- Loosens cooked rice under a hopper and moves it toward a second stirrer.
- Datum: mid-length on its axis. It turns one way at 25 rpm.
- Driven by a steel hexagon core, 12.7 mm across flats and 156 mm long, that runs right through it. Bearing journals close on its ends 69 mm either side of the datum.
- Container floor: 53.5 mm from the axis at the closest.
- Second stirrer: axis 102.6 mm away, sweeping a radius of 48 mm.
- Hopper walls: 67 mm either side of the datum, from 23 mm above the axis.
- Torque: 7 N m in use and 10 N m at peak, spread by the rice over the working length.
- Warm, sticky rice and daily washing. 1,000 a year.

Rice must be loosened, not crushed, so slim prongs do the work instead of full blades. The body is PP, moulded directly over the hexagon core. It shrinks tight on the steel but does not bond to it, so starch can still creep in at the two ends, which must be washed with the journals off.

- **Hub:** 21 mm across and 138 mm long, filling the space between the journals. It leaves 3.2 mm of PP over the hexagon's corners.
- **Prongs:** four rows of four at 33 mm pitch. Two rows are shifted by 23 mm, so that they cut fresh paths.
- **Reach:** 51.5 mm, which clears the floor by 2 mm and the second stirrer by 3 mm.
- **Section:** elliptical, 11 × 5 mm near the root, with the long way along the motion. If one row takes all 7 N m at mid-reach, each prong sees 56 N × 20.5 mm / 53 mm³ = 22 MPa, against a yield near 30. At the 10 N m peak that would be 31 MPa, so more than one row must share it.

A single jammed prong would break. The taper and the four right-angled rows let a two-part mould open straight.

The part in FreeCAD (millimetres):

```python
"""Rear stirrer."""

import math
import FreeCAD as App
import Part
from FreeCAD import Vector

Z = Vector(0, 0, 1)
STIRRER_HALF = 69
CORE_HALF = 78
CORE_AF = 12.7
PRONG_R, PRONG_PITCH, PRONG_STARTS = 51.5, 33, (-38, -61, -61, -38)


def ring(diameter, count, height=0):
    angles = [math.radians(360 * k / count) for k in range(count)]
    return [Vector(diameter / 2 * math.cos(a), diameter / 2 * math.sin(a), height) for a in angles]


def outline(points):
    """The face inside the corners."""
    return Part.Face(Part.makePolygon(points + points[:1]))


def hexagon(across_flats, height=0):
    return ring(across_flats / math.cos(math.radians(30)), 6, height)


profile = outline([
    Vector(0, 0, -STIRRER_HALF),
    Vector(10.5, 0, 0.2 - STIRRER_HALF),
    Vector(10.5, 0, STIRRER_HALF - 0.2),
    Vector(0, 0, STIRRER_HALF),
])
stirrer = profile.revolve(Vector(0, 0, 0), Z, 360)

prongs = []
for row, start in enumerate(PRONG_STARTS):
    angle = math.radians(90 + 90 * row)
    way = Vector(math.cos(angle), math.sin(angle), 0)
    side = Z.cross(way)
    for k in range(4):
        root = Vector(0, 0, start + k * PRONG_PITCH)
        tapers = ((7, 11, 5), (PRONG_R - 2, 6, 3), (PRONG_R, 3, 1.6))
        sections = []
        for r, w, t in tapers:
            center = root + way * r
            ellipse = Part.Ellipse(center + side * (w / 2), center + Z * (t / 2), center)
            sections.append(Part.Wire(ellipse.toShape()))
        prongs.append(Part.makeLoft(sections, True, True))
stirrer = stirrer.multiFuse(prongs)

core = outline(hexagon(CORE_AF, -CORE_HALF)).extrude(Z * (2 * CORE_HALF))
stirrer = stirrer.cut(core)

result = stirrer
Part.show(result)
```
